- Upper platform of a small robot car; 10,000 a year; indoors, 0 to 50 °C.
- Datum: axle's middle in plan, nose toward -y.
- Rests on four M3 pillars at (±39.5, -53) and (±39.5, 28.5).
- Controller card, 51.6 wide, stands through it at y = -53 to -51.4. It passes down 3.7 mm further back, with buttons 4.5 high in front at x = ±20.4 and a speaker behind its middle.
- Distance-sensor plate, 3 thick, stands on it at y = -67.6 to -64.6, on two tabs 7 wide at x = ±8.5, with an M3 screw from below between them.
- Light ring below, centred at y = -6: 5 mm LEDs on a 51 mm circle must show through. M2 screws 26.5 ahead and behind; cables pass its 20 mm centre.
- Adjusters below at (±32.5, -52.5) need a screwdriver.
- A switch knob below ends at y = 32.5 and must not meet a wall first.
- Load: 30 N from a hand, between the pillars or on the nose ahead of them.

The lights have to show through, and every interface is a hole or slot in one plane. A laser-cut sheet of smoked acrylic does it without a tool.

The sheet is 3 mm thick. Its weakest place is in front of the card slot's ends, where a strip 5.5 mm wide is left on each side. With 30 N on the middle of the nose each bends at 15 × 18 / 8.25 = 33 MPa, about half of acrylic's strength, with some twist on top; to be tested.

The outline is 87 x 103. Its 64.5 mm waist still covers the LEDs, and its tail reaches 33.5, 1 mm past the switch knob.

The card slot is 53 wide and starts at y = -54, which clears the buttons by 0.2 mm as the card comes down. A 39 mm bay behind it leaves 4.2 mm for the speaker.

Tab holes have 0.25 play. Only 1.9 mm of sheet is left in front of them, another spot to watch in a fall. Holes of 3 mm lie over the adjusters, and two more are at the rear.

The part in build123d (millimetres):

```python
"""Deck."""

from build123d import *

M3_HOLE = 3.2
M2_HOLE = 2.2
PILLAR_X, PILLAR_YS = 39.5, (-53, 28.5)
PILLARS = [(side * PILLAR_X, y) for y in PILLAR_YS for side in (1, -1)]
SHEET = 3
DECK_CORNERS = [(19.5, -69.6, 3.5), (19.5, -59.5, 2), (45.3, -59.5, 6), (29.6, 3, 40), (46.6, 33.5, 4.5)]  # x, y, radius
SPARE_X, SPARE_YS, SPARE_D = 32.5, (-52.5, 27.5), 3
CARD_SLOT_W, CARD_SLOT_Y0, CARD_SLOT_Y1 = 53, -54, -46.4
CARD_BAY_W, CARD_BAY_Y = 39, -43.5  # behind the card the slot is deeper, for its chips and the speaker of a micro:bit V2
TAB_X, TAB_W, TAB_PLAY = 8.5, 7, 0.25
RING_Y = -6
OPENING_D = 20
RING_SCREW_R = 26.5
SONAR_Y = -64.6


def both_sides(half):
    return [*half, *((-x, *rest) for x, *rest in reversed(half))]


def corner(sketch, x, y):
    return sketch.vertices().sort_by_distance((x, y, 0))[0]


RING_SCREWS = [(0, side * RING_SCREW_R) for side in (1, -1)]

corners = both_sides(DECK_CORNERS)
with BuildPart() as deck:
    with BuildSketch() as plan:
        Polygon(*[(x, y) for x, y, _ in corners], align=None)
        for x, y, radius in corners:
            fillet(corner(plan, x, y), radius)
        with Locations((0, (CARD_SLOT_Y0 + CARD_SLOT_Y1) / 2)):
            RectangleRounded(CARD_SLOT_W, CARD_SLOT_Y1 - CARD_SLOT_Y0, 0.5, mode=Mode.SUBTRACT)
        with Locations((0, CARD_SLOT_Y1)):
            RectangleRounded(CARD_BAY_W, 2 * (CARD_BAY_Y - CARD_SLOT_Y1), SHEET / 2, mode=Mode.SUBTRACT)
        with Locations(*[(side * TAB_X, SONAR_Y - SHEET / 2) for side in (1, -1)]):
            Rectangle(TAB_W + TAB_PLAY, SHEET + TAB_PLAY, mode=Mode.SUBTRACT)
    extrude(amount=SHEET)
    with Locations(*PILLARS, (0, SONAR_Y - SHEET / 2)):
        Hole(M3_HOLE / 2)
    with Locations(*[(side * SPARE_X, y) for side in (1, -1) for y in SPARE_YS]):
        Hole(SPARE_D / 2)
    with Locations((0, RING_Y)):
        Hole(OPENING_D / 2)
        with Locations(*RING_SCREWS):
            Hole(M2_HOLE / 2)

result = deck.part
```
